A small tilting cradle hangs between two journals. One of these blocks at each end joins the cradle plate to its journal. Take the tilt axis as datum, in mm.

The journal is 9.99 across, with a 14 mm head that bears on the block's inner face. A thrust bearing, 24 across, runs against the outer face; the two faces are 15 apart. The cradle plate's top lies 20 below the axis. It has M4 threads 22 either side of the axis, and 3 mm dowels 10 either side, standing 5 proud, all midway between the faces.

The driven journal passes up to 4.6 N m into the cradle and must not slip. Each block also carries about 100 N. It must be possible to take the journal out again. Coolant is not used, but chips are everywhere. 1,000 a year.

The journal has to grip hard and still come out, so the block is a split clamp. It is milled from 6061-T6 as a column on a wide foot.

The column is 26 mm wide and rises 14 mm above the axis, to back the whole 24 mm thrust bearing. The foot is 60 mm wide and 7 thick, with 4.5 mm holes for the M4 screws. The dowel holes are 3.02 mm and 5.5 deep, which puts the journal in line without adjustment.

A 1.5 mm slit runs up from the 10 mm bore, and an M4 screw crosses it 9 mm above the axis. At 3 N m the screw pulls 3/(0.2 × 0.004) = 3.75 kN. Friction on both sides gives 2 × 3,750 × 0.15 × 5 mm = 5.6 N m, against 4.6. That margin is thin and needs a test with oily parts.

The model, in OpenSCAD:

```openscad
/*
Cradle block, lying on one face: the tilt axis is the z axis, and y points up from the foot.
*/

$fn = 96;
eps = 0.01;

LEAD_IN = 0.5;  // chamfer at the mouth of each seat
CLEAR = 4.5;  // M4 clearance hole
CAP_HEAD = 7;  // M4 head
DOWEL_FIT = 0.02;  // an ISO 2338 pin is this tight in one piece and this free in the other
DOWEL_ROOM = 0.5;  // room over its end
SLIT = 1.5;
BLOCK_T = 15;
BLOCK_W = 26;
BLOCK_TOP = 14;
BLOCK_FOOT = [60, 7];
BLOCK_SCREWS = 44;
BLOCK_PINCH = 9;
CRADLE_DROP = 20;
BLOCK_DOWEL = [3, 10, 20];  // diameter, length, distance apart
JOURNAL_D = 10;
SIDES = [-1, 1];

// A hole down from the origin, open at the top.
module hole(d, depth) {
    translate([0, 0, -depth])
        cylinder(d = d, h = depth + eps);
}

// The chamfer at the mouth of a bore.
module lead_in(d) {
    translate([0, 0, -LEAD_IN - 0.1])
        cylinder(r1 = d / 2 - 0.1, r2 = d / 2 + LEAD_IN + eps, h = LEAD_IN + 0.1 + eps);
}

// A bore through the thickness, with a lead-in at each end.
module seat(d, thickness) {
    translate([0, 0, thickness]) {
        hole(d, thickness + eps);
        lead_in(d);
    }
    mirror([0, 0, 1])
        lead_in(d);
}

// A column on a foot, about its bore.
module tee_outline(width, top, drop, foot, root, corner = 2) {
    offset(r = -root) offset(delta = root) {
        translate([-foot[0] / 2, -drop])
            square(foot);
        hull() {
            translate([-width / 2, -drop])
                square([width, foot[1]]);
            for (s = SIDES)
                translate([s * (width / 2 - corner), top - corner])
                    circle(r = corner);
        }
    }
}

module block_outline() {
    tee_outline(BLOCK_W, BLOCK_TOP, CRADLE_DROP, BLOCK_FOOT, 3.5);
}

// A slit up from the bore, and the screw across it.
module pinch(width, thickness, height, screw, sunk) {
    translate([-SLIT / 2, 0, -eps])
        cube([SLIT, 2 * height, thickness + 2 * eps]);
    translate([-width / 2, height, thickness / 2])
        rotate([0, -90, 0]) {
            hole(screw, width + eps);
            hole(CLEAR, width / 2);
            hole(CAP_HEAD + 0.5, sunk);
        }
}

function dowel_depth(dowel) = dowel[1] / 2 + DOWEL_ROOM;

// Blind slip fits in a foot.
module dowel_holes(dowel, underside, thickness) {
    for (s = SIDES)
        translate([s * dowel[2] / 2, underside, thickness / 2])
            rotate([90, 0, 0])
                hole(dowel[0] + DOWEL_FIT, dowel_depth(dowel));
}

module block() {
    difference() {
        linear_extrude(height = BLOCK_T)
            block_outline();
        seat(JOURNAL_D, BLOCK_T);
        pinch(BLOCK_W, BLOCK_T, BLOCK_PINCH, 4, 4);
        dowel_holes(BLOCK_DOWEL, -CRADLE_DROP, BLOCK_T);
        for (s = SIDES)
            translate([s * BLOCK_SCREWS / 2, BLOCK_FOOT[1] - CRADLE_DROP, BLOCK_T / 2])
                rotate([-90, 0, 0])
                    hole(CLEAR, BLOCK_FOOT[1] + eps);
    }
}

block();
```
